A spur-like claw sticks out behind each foot of our small walking robot. Please design the upright that carries it.

Datum is the top face of the foot plate, under the ankle axis; y rearward, z up, in mm. The foot plate is 2 thick, ends at y 39, and has a slot on its centre line for a 2 mm tab from y 30 to 36. The claw is a 2 mm plate, 18 long, with its tip at y 44, z 1, rising forward at 34°. Its slot takes a 2 mm tab from 4.5 to 12 along the slope. Both joints are cemented.

In front stands an upright plate with its rear face at y 22.35; during assembly it comes 2.5 nearer. The claw doesn't touch the floor in walking, but the robot may tip back onto it with its full 4 N. 400 a year, without tooling.

Both slots take 2 mm, so this is a small flat piece of 2 mm acrylic, laser-cut and cemented at both tabs.

It is a wedge standing on the foot plate. Its sloping edge supports the claw from 1 to 16.5 mm from the tip, so almost none of the claw hangs free. The tab on that edge is 2.5 mm high and stands 0.5 mm proud of the claw.

The base starts at y 28. That leaves about 3 mm to the upright plate at its nearest during assembly, and it puts a foot 2 mm ahead of the tab. If the robot tips back, 4 N at the claw's tip levers the rib about that front corner and pulls the tab with 4 × 16 / 5 = 13 N. Spread over the two 6 × 2 mm faces of the tab, that is about 0.5 MPa in the cement.

The part in CadQuery (millimetres):

```python
"""Heel rib, drawn flat: x is rearward and y is up, with y = 0 at the ankle axis, 17.5 above the foot plate's top face. Its thickness is along z."""

from math import cos, radians, sin
import cadquery as cq

SHEET = 2
LEAD_IN = 0.4  # chamfers at a tab's end
FOOT_TOP = -17.5
FOOT_UNDER = FOOT_TOP - SHEET
HEEL_RIB_TAB = (30, 36)
CLAW_TAB, CLAW_TAB_PROUD, CLAW_SEAT = (4.5, 12), 0.5, (1, 16.5)
HEEL_CLAW = ((44, -16.5), 146)


def along(point, length, angle):
    return point[0] + length * cos(radians(angle)), point[1] + length * sin(radians(angle))


def tab(xs, top, end):
    """The outline of a tab that hangs from top, with a lead-in at each side of its low end."""
    (x0, x1), c = xs, LEAD_IN
    return [(x0, top), (x0, end + c), (x0 + c, end), (x1 - c, end), (x1, end + c), (x1, top)]


def claw_seat(claw):
    """The edge of a rib that a claw lies on, from its lower end up, with the tab."""
    tip, slope = claw
    outward = slope + (90 if slope < 90 else -90)
    height = SHEET + CLAW_TAB_PROUD
    steps = [(CLAW_SEAT[0], 0), (CLAW_TAB[0], 0), (CLAW_TAB[0], height), (CLAW_TAB[1], height), (CLAW_TAB[1], 0), (CLAW_SEAT[1], 0)]
    return [along(along(tip, up, slope), out, outward) for up, out in steps]


seat = claw_seat(HEEL_CLAW)
outline = [
    *seat,
    (HEEL_RIB_TAB[0] - 2, FOOT_TOP),
    *tab(HEEL_RIB_TAB, FOOT_TOP, FOOT_UNDER),
    (seat[0][0] - 2, FOOT_TOP),
]
rib = cq.Workplane("XY").polyline(outline).close().extrude(SHEET)

result = rib
```
